- Carries and drives one wheel of a 2.1 t (loaded) vehicle, overhung from a bearing housing. z runs outward from the housing's outer face.
- Wheel: middle at z 102, radius 155. It brings 5.2 kN down, 10 kN for a moment in an emergency stop, up to 2.2 kN of side thrust at the tread, and 170 N·m, 340 at peak, at 37.5 rpm.
- Hub: bore 45, seated from z 26 to 126, with a 14 × 9 × 56 key; an M12 end screw clamps it.
- Bearings: two 30210 taper rollers (50 bore), backs of the inner rings at z −14 and −93.5, set by an M50 × 1.5 nut.
- Seal lip on 70 mm, outside the outer bearing.
- Reducer shaft: 25 mm with an 8 mm key, from z −112 to −63; a 35 mm shoulder ends at −112.
- 120 shafts a year.

The wheel hangs outside both bearings, so bending governs. At the hub's shoulder it is 10 kN × 76 mm plus 0.34 kN·m from side thrust, about 1.1 kN·m with the drive force. On 45 mm that gives 124 MPa; at the bearing shoulder, 50 mm, it is about the same. Pre-hardened 42CrMo4 leaves ample room for shocks and needs no hardening after turning, which would distort the seats.

The diameters step up from both ends to the 70 mm seal land, so bearings go on from one side and the hub from the other. A 60 mm collar between land and bearing supports only the inner ring.

The inner end is bored 25 mm to take the reducer's shaft, which saves a coupling. A 33 mm groove behind the bore lets the keyway tool run out. The shaft stops 5 mm short of the reducer's shoulder. The bearing seats, seal land and this bore are cut in one chucking, so they run true.

CAD program (CadQuery, mm):

```python
"""Wheel shaft."""

import cadquery as cq

EDGE = 0.5
WHEEL_Y = 600
HOUSING_Y = 498  # outer face of the bearing housing; a module's z starts here and points outward
TAPER = (50, 90, 21.75, 20, 17)  # ISO 355 bearing 30210: bore, outside, width, inner ring, outer ring
BEARING_A, BEARING_B = -14, -93.5  # backs of the inner rings
SEAL = (70, 90, 10)  # DIN 3760
REDUCER_SHAFT = 25
WHEEL_BORE, KEY = 45, (14, 9, 56)  # DIN 6885
KEY_DEPTH = 5.5
PLATE_Z = 50
PLATE_T = 25
HUB_SEAT = 100
HUB_HALF = PLATE_Z + PLATE_T + 1
WHEEL_Z = WHEEL_Y - HOUSING_Y
HUB_START = WHEEL_Z - HUB_HALF
KEY_Z = HUB_START + HUB_SEAT / 2


def stairs(steps, inside=False, edge=EDGE):
    """Radius and z along turned steps (diameter, from, to); open edges are chamfered."""
    points, way = [], 1 if inside else -1
    for k, (d, z0, z1) in enumerate(steps):
        for z, into, next_to in ((z0, 1, k - 1), (z1, -1, k + 1)):
            drop = way * (steps[next_to][0] - d) / 2 if 0 <= next_to < len(steps) else 10
            if d and drop > 2 * edge:
                points += [(d / 2 + way * edge, z), (d / 2, z + into * edge)][::into]
            else:
                points.append((d / 2, z))
    return points


def half_section(outside, inside):
    """The section that a turned piece is revolved from."""
    return cq.Workplane("XZ").polyline(stairs(outside) + stairs(inside, True)[::-1]).close()


CONE_SEAT = TAPER[0] + 0.02
SHAFT_END, SHAFT_NOSE = -107, HUB_START + HUB_SEAT - 1
SHAFT_RELIEF = (BEARING_B - 1.5, BEARING_B + 1.5)
SPLINE_Z, SHAFT_KEYWAY = SHAFT_END + 36, (8, 15.8)  # DIN 6885 keyway for the reducer's shaft
WHEEL_SHAFT = (
    [
        (TAPER[0], SHAFT_END, SHAFT_RELIEF[0]),
        (TAPER[0] - 2, *SHAFT_RELIEF),
        (CONE_SEAT, SHAFT_RELIEF[1], BEARING_A),
        (60, BEARING_A, BEARING_A + 3),
        (SEAL[0], BEARING_A + 3, HUB_START),
        (WHEEL_BORE - 0.02, HUB_START, SHAFT_NOSE),
    ],
    [
        (REDUCER_SHAFT, SHAFT_END, SPLINE_Z),
        (33, SPLINE_Z, SPLINE_Z + 10),
        (REDUCER_SHAFT - 1, SPLINE_Z + 10, SPLINE_Z + 16),
        (0, SPLINE_Z + 16, SHAFT_NOSE - 28),
        (12, SHAFT_NOSE - 28, SHAFT_NOSE),
    ],
)

wheel_key = (
    cq.Workplane(cq.Plane(origin=(WHEEL_BORE / 2 - KEY_DEPTH, 0, KEY_Z), xDir=(0, 0, 1), normal=(1, 0, 0)))
    .slot2D(KEY[2], KEY[0])
    .extrude(KEY[1])
)
reducer_keyway = cq.Workplane("XY", origin=(0, 0, SHAFT_END)).box(
    SHAFT_KEYWAY[1], SHAFT_KEYWAY[0], SPLINE_Z + 1 - SHAFT_END, centered=(False, True, False)
)

shaft = (
    half_section(*WHEEL_SHAFT)
    .revolve(360, (0, 0, 0), (0, 1, 0))
    .cut(wheel_key)
    .cut(reducer_keyway)
)

result = shaft
```
